This housing carries a worm reducer's gears, seals in the oil and sheds about 120 W. Keep it light. Make 20,000 a year.

Datum: wheel axis, mid-width. The worm axis crosses 44.6 mm above.

- Input side, along the worm: bearing, 32 mm outside, from 31 to 40 mm; seal 35 x 7 from 41.5 mm.
- Other side: bearing pair, 32 mm outside, from 26 to 46 mm; 0.5 mm shim; DIN 472 rings 32 x 1.2 at both ends of that stack; cap 32 x 5 ending at 54 mm.
- Wheel: 73 mm diameter. Worm: 24.6 mm.
- Covers: 76 h7 registers, joint faces 24 mm either side, four M5 screws each on an 87 mm circle at 45 degrees, entering 7.5 mm.

Worm thrust is 1,150 N both ways. Room is 60 mm below the datum and 75 mm above. Our pressure castings are sound only up to 7 mm thick.

Heat and weight call for aluminium. The barrel's bosses have 10 mm of metal above the bore, beyond what our pressure die fills soundly, so the part is gravity die-cast in A356 and then machined.

One 32 mm bore runs through the barrel, so all the worm's bearings share one line. Only the seal gets a larger counterbore, 35 mm. The outer ring's 33.7 mm groove takes 1,150 N on about 81 mm², or 14 MPa. The inner one has less, as the chamber cuts into it.

The chamber is bored 76 mm right through, which locates both covers and leaves 1.5 mm round the wheel. The M5 holes are blind, 10 mm deep to the drill's shoulder, so no oil escapes along the threads.

Chamber walls are 7 mm. Four fins below, 2.8 mm thick at the tips, add cooling surface. In still air that is not enough for 120 W. The closed reducer has about 0.055 m² outside, which at 15 W/m²K sheds only 50 W at 60 K above the air; 120 W would take it to some 145 K above, too hot for rubber seals. The room below allows only 10 mm more fin, or 0.006 m². So an electric fan is asked of the reducer's designer, to blow about 7 m/s along the fins, barrel and covers whenever the reducer runs, for some 36 W/m²K, or about 120 W at the same 60 K. That takes about 210 m³/h over the reducer's end, which is some 70 mm wide and 120 mm high. The fan's bracket screws to the barrel's end face round the cap, in four M4 holes 8 mm deep, in a 30 mm square. The chamber core has 2 degrees of draft and the barrel cores 1 degree, with at least 1 mm of stock.

The model, in CadQuery:

```python
"""Housing."""

from math import cos, radians, sin, tan
import cadquery as cq

CENTRES = 44.6
AXIS_Z = 49.5  # output axis above the fin tips
DRAFT, BLEND = 2, 1.5
LEAD_IN, LEAD_IN_ANGLE, EDGE = 1, 30, 0.5  # chamfers
DRILL_POINT, TAP_RUN_OUT = 140, 1.6  # degrees and pitches
WORM_SEAT_D = 32
WORM_BEARING_W = 10
INPUT_SEAL_D = 35
SEAL_W = 7
RING_T, RING_GROOVE_D, RING_GROOVE_W = 1.2, 33.7, 1.3  # DIN 472 ring 32
SHIM_T = 0.5
SCREW_D = 5
SCREW_PITCH = 0.8
SCREWS = 4
SCREW_PCD = 87
INPUT_FACE, BLIND_FACE = 49, -54
BOSS_D, BOSS_X, BOSS_SLOPE, BARREL_W = 52, 30, 35, 43
NECK_D, NECK_TOP = 46, 19
WAIST_D, RIM_D, RIM_Y, JOINT_Y = 90, 98, 18, 24
FINS, FIN_PITCH, FIN_T, FIN_L, FIN_H, FIN_SLOPE = 4, 8.8, 2.8, 77, 42, 7
CHAMBER_D, SCREW_DEPTH = 76, 10
FAN_SCREW_D, FAN_SCREW_PITCH, FAN_SCREW_DEPTH, FAN_SPACING = 4, 0.7, 8, 30  # for the fan's bracket, round the end cap
TAIL_SHOULDER = 26
SEAL_FLOOR = INPUT_FACE - EDGE - SEAL_W
SHIM_X = TAIL_SHOULDER + 2 * WORM_BEARING_W
INNER_RING_X, BLIND_RING_X = TAIL_SHOULDER - RING_T, SHIM_X + SHIM_T
RING_GROOVES = [INNER_RING_X, BLIND_RING_X + RING_T - RING_GROOVE_W]  # toward the blind end
HOUSING_STOCK = 1  # gravity die: the solid bosses and their roots are over the 7 mm that a pressure die fills soundly
CAST_ENDS = [(1, INPUT_FACE + HOUSING_STOCK), (-1, BLIND_FACE - HOUSING_STOCK)]
WORM_PLANE = cq.Plane((0, 0, CENTRES), (0, 1, 0), (1, 0, 0))
COVER_SIDES = [cq.Plane((0, 0, 0), (1, 0, 0), (0, way, 0)) for way in (-1, 1)]
SCREW_PLACES = [
    (SCREW_PCD / 2 * cos(radians(45 + i * 360 / SCREWS)), SCREW_PCD / 2 * sin(radians(45 + i * 360 / SCREWS)))
    for i in range(SCREWS)
]


def lean(depth, angle=DRAFT):
    return depth * tan(radians(angle))


def point_length(d, angle=DRILL_POINT):
    return lean(d / 2, 90 - angle / 2)


def outline(*corners):
    """A polygon; a third number rounds that corner."""
    sketch = cq.Sketch().polygon([c[:2] for c in (*corners, corners[0])])
    for x, y, *blend in corners:
        if blend:
            sketch = sketch.vertices(cq.selectors.NearestToPointSelector((x, y, 0))).fillet(blend[0]).reset()
    return sketch


def turned(*corners):
    """A half section of (radius, z) corners, revolved about z."""
    return cq.Workplane("XZ").placeSketch(outline(*corners)).revolve(360, (0, 0, 0), (0, 1, 0))


def mirrored(corners):
    return [(r, -z, *blend) for r, z, *blend in reversed(corners)]


def placed(body, plane):
    return cq.Workplane(obj=body.val().moved(cq.Location(plane)))


def blended(body, other, radius):
    """The union of two bodies, with a fillet along the line where they meet."""

    def on_both(edge):
        middle = cq.Vertex.makeVertex(*edge.positionAt(0.5).toTuple())
        return max(middle.distance(body.val()), middle.distance(other.val())) < 1e-3

    return body.union(other).edges().filter(on_both).fillet(radius)


def tapped_hole(d, pitch, depth):
    """Below z = 0: the thread, then the tap drill's run-out and point."""
    core_r, thread = (d - pitch) / 2, depth - TAP_RUN_OUT * pitch
    return turned((0, 0), (d / 2, 0), (d / 2, -thread), (core_r, -thread), (core_r, -depth), (0, -depth - point_length(d - pitch)))


def barrel():
    """Two bearing bosses with a flat-topped neck between them, about z."""
    boss_r, foot_r = BOSS_D / 2, NECK_TOP - 2
    foot = BOSS_X - lean(boss_r - foot_r, BOSS_SLOPE)
    body = (
        cq.Workplane()
        .cylinder(2 * BOSS_X, NECK_D / 2)
        .cut(cq.Workplane().box(NECK_D, NECK_D, 3 * BOSS_X).translate((0, NECK_TOP + NECK_D / 2, 0)))
        .edges("|Z")
        .edges(">Y")
        .fillet(5)
    )
    for way, end in CAST_ENDS:
        end_r = boss_r - lean(abs(end) - BOSS_X, DRAFT / 2)
        boss = turned((0, way * foot), (foot_r, way * foot), (boss_r, way * BOSS_X, 3), (end_r, end), (0, end))
        body = blended(body, boss, 2)
    return (
        body.intersect(cq.Workplane().box(BARREL_W, 2 * BOSS_D, 4 * INPUT_FACE))
        .faces("|X")
        .edges("not |Y")
        .fillet(2.5)
    )


def fin():
    grow, taper = lean(FIN_H, FIN_SLOPE), lean(FIN_H)
    return (
        cq.Workplane()
        .wedge(FIN_L, FIN_H, FIN_T, -grow, -taper, FIN_L + grow, FIN_T + taper, centered=(True, False, True))
        .rotate((0, 0, 0), (1, 0, 0), 90)
        .edges()
        .fillet(1.2)
    )


def chamber_core():
    mouth_r, face = CHAMBER_D / 2 - HOUSING_STOCK, JOINT_Y + HOUSING_STOCK
    return turned((0, 0), (mouth_r - lean(face), 0), (mouth_r, face), (0, face))


def housing_casting():
    waist_r, rim_r, face = WAIST_D / 2, RIM_D / 2, JOINT_Y + HOUSING_STOCK
    side = [(waist_r, RIM_Y - 0.5, 2 * BLEND), (rim_r, RIM_Y), (rim_r - lean(face - RIM_Y), face), (0, face)]
    # Wheel chamber with a rim for each cover, blended into the barrel
    body = placed(turned(*side, *mirrored(side)), cq.Plane((0, 0, 0), (0, 0, 1), (0, -1, 0)))
    body = blended(body, placed(barrel(), WORM_PLANE), BLEND)
    # Only the near half of the fins, as the far half is mirrored from it
    fins = [fin().translate((0, FIN_PITCH * (i - (FINS - 1) / 2), -AXIS_Z)).val() for i in range(FINS // 2)]
    body = blended(body, cq.Workplane(obj=cq.Compound.makeCompound(fins)), 1)
    # Both cover sides alike
    far_side = cq.Workplane().box(4 * INPUT_FACE, 2 * RIM_D, 4 * INPUT_FACE).translate((0, RIM_D, 0))
    body = body.cut(far_side).mirror("XZ", union=True)
    # Beads for the lower cover screws
    half = SCREW_PLACES[0][0] + SCREW_D
    top = half + lean(half)
    beads = (
        cq.Workplane("XZ")
        .workplane(offset=-(RIM_Y + 1))
        .polyline([(-top, 0), (-half, -half), (half, -half), (top, 0)])
        .close()
        .extrude(2 * (RIM_Y + 1))
        .edges("|Y")
        .fillet(SCREW_D)
    )
    body = body.union(beads)
    # Cored chamber and barrel
    core_r = WORM_SEAT_D / 2 - HOUSING_STOCK - lean(HOUSING_STOCK - BLIND_FACE, DRAFT / 2)
    for cover_side in COVER_SIDES:
        body = body.cut(placed(chamber_core(), cover_side))
    for way, end in CAST_ENDS:
        core = turned((0, 0), (core_r, 0), (core_r + lean(way * end, DRAFT / 2), end), (0, end))
        body = body.cut(placed(core, WORM_PLANE))
    return body


chamber_r, flare = CHAMBER_D / 2, lean(LEAD_IN, LEAD_IN_ANGLE)
part = housing_casting()

# Barrel: end faces, the seal's counterbore, one bore right through for all bearings, ring grooves
for way, face, d, depth in ((1, INPUT_FACE, INPUT_SEAL_D, INPUT_FACE - SEAL_FLOOR), (-1, BLIND_FACE, WORM_SEAT_D, INPUT_FACE - BLIND_FACE)):
    end = cq.Workplane(cq.Plane((face, 0, CENTRES), (0, 0, -way), (way, 0, 0)))
    part = part.cut(end.circle(BOSS_D / 2).extrude(2 * HOUSING_STOCK))
    part = part.copyWorkplane(end).cskHole(d, d + 2 * flare, 2 * LEAD_IN_ANGLE, depth)
for x in RING_GROOVES:
    groove = cq.Workplane(WORM_PLANE).workplane(offset=-x - RING_GROOVE_W)
    part = part.cut(groove.circle(RING_GROOVE_D / 2).extrude(RING_GROOVE_W))

# Blind end: tapped holes for the fan's bracket
fan_hole = tapped_hole(FAN_SCREW_D, FAN_SCREW_PITCH, FAN_SCREW_DEPTH).val()
fan_side = cq.Workplane(cq.Plane((BLIND_FACE, 0, CENTRES), (0, 0, 1), (-1, 0, 0)))
part = part.copyWorkplane(fan_side).rarray(FAN_SPACING, FAN_SPACING, 2, 2).cutEach(lambda place: fan_hole.moved(place), True)

# Cover sides: face, register bore, tapped holes
screw_hole = tapped_hole(SCREW_D, SCREW_PITCH, SCREW_DEPTH).val()
for cover_side in COVER_SIDES:
    joint = cq.Workplane(cover_side).workplane(offset=JOINT_Y)
    part = part.cut(joint.circle(RIM_D).extrude(2 * HOUSING_STOCK))
    part = part.copyWorkplane(joint).cskHole(CHAMBER_D, 2 * (chamber_r + flare), 2 * LEAD_IN_ANGLE, JOINT_Y)
    part = part.copyWorkplane(joint).pushPoints(SCREW_PLACES).cutEach(lambda place: screw_hole.moved(place), True)

result = part
```
